A drive chain runs between two parallel guard plates. The outer one comes off for service, and four distance pieces hold it.

What is given:
- Both plates are 2 mm steel. The space between their facing sides is 71 mm.
- The inner plate stays in place for good. Nothing may be loose on it when the outer one is off.
- The outer plate has 7 mm holes and is held by M6 × 10 flange bolts from outside.
- The moving chain comes within 14 mm of the piece's axis.
- The outer guard half weighs 2.7 kg, so each piece carries about 7 N at its outer end, besides the bolt's tension.
- Chain oil and coolant mist.
- Four a machine: 800 a year.

Round bar, sawn and tapped at one end, is all this needs. The plain end is welded to the inner plate, so the piece stays when the guard is opened.

Length is the gap itself, 71 mm. I choose 14 mm S235 bar. That leaves 4 mm of wall round the M6 thread and a ring 3.5 mm wide round the plate's 7 mm hole to bear on. With a radius of 7 mm it also stays 7 mm from the chain. The 7 N of weight bends it by only 500 N mm, which is nothing for this section.

The bolt passes 2 mm of plate and enters 8 mm. The thread is 12 mm long and the drill goes 17 mm deep, so the bolt clamps the plate before it can bottom.

The part in CadQuery (millimetres):

```python
"""Guard stud."""

import math
import cadquery as cq

COVER_T = 2  # lids and guards
TAP_M6 = 6
GUARD_DEPTH = 75
STUD_D = 14
STUD_THREAD_L = 12
STUD_DRILL_L = 17
STUD_L = GUARD_DEPTH - 2 * COVER_T
TAP_DRILL, DRILL_POINT = {4: 3.3, 5: 4.2, 6: 5, 8: 6.8, 10: 8.5, 12: 10.2, 16: 14}, 118


def blind_thread(d, thread_l, drill_l):
    """The room of a tapped blind hole that runs down from the origin."""
    core = TAP_DRILL[d] / 2
    tip = drill_l + core / math.tan(math.radians(DRILL_POINT / 2))
    return (
        cq.Workplane("XZ")
        .polyline([(0, 0), (d / 2, 0), (d / 2, -thread_l), (core, -thread_l), (core, -drill_l), (0, -tip)])
        .close()
        .revolve(360, (0, 0), (0, 1))
    )


stud = (
    cq.Workplane("XY")
    .circle(STUD_D / 2)
    .extrude(-STUD_L)
    .cut(blind_thread(TAP_M6, STUD_THREAD_L, STUD_DRILL_L))
)

result = stud
```
